Four of these stand on a fixture plate and catch a panel nest when its air lift lowers it. They also help to hold the plate on its posts.
- Datum: the plate's top face, on the post's axis.
- The nest's flat underside must come to rest 22 mm above the plate.
- The plate is 10 mm thick and has a 13 mm hole here. An M8 thread in the post below starts 4 mm under the plate's top and is 22 mm deep.
- Nothing may stand above the resting face.
- Landing load: 141 N, which one rest may take alone.
- 240 a year, indoors.

The height is given and the load is small, so the cheapest solid block will do: flat 6061 bar, 25 × 30 mm, sawn to 22 mm. Each block needs only one drilled and counterbored hole.

One M8 screw goes down through the rest and the plate into the post, and clamps all three. Its 13 mm head sits in a 15 mm counterbore, 9 mm deep, which leaves it 1 mm below the face that the nest lands on. An M8 × 35 then has 18 mm of thread in the post.

The 25 mm width leaves 5 mm of wall beside the counterbore and bridges the plate's 13 mm hole with 6 mm on each side. The landing face keeps 573 mm². Even if the nest covers only half of it, 141 N presses with just 0.5 MPa. Tumbling breaks the sawn edges.

The part in FreeCAD (millimetres):

```python
"""Nest rest."""

import FreeCAD as App
import Part
from FreeCAD import Vector

CLEAR = {3: 3.4, 4: 4.5, 5: 5.5, 6: 6.6, 8: 9, 10: 11}  # ISO 273 medium

REST = (25, 30, 22)

rest = Part.makeBox(*REST, Vector(-REST[0] / 2, -REST[1] / 2, 0))
drill = Part.makeCylinder(CLEAR[8] / 2, REST[2])
counterbore = Part.makeCylinder(15 / 2, 9, Vector(0, 0, REST[2] - 9))

result = rest.cut(drill).cut(counterbore)
Part.show(result)
```
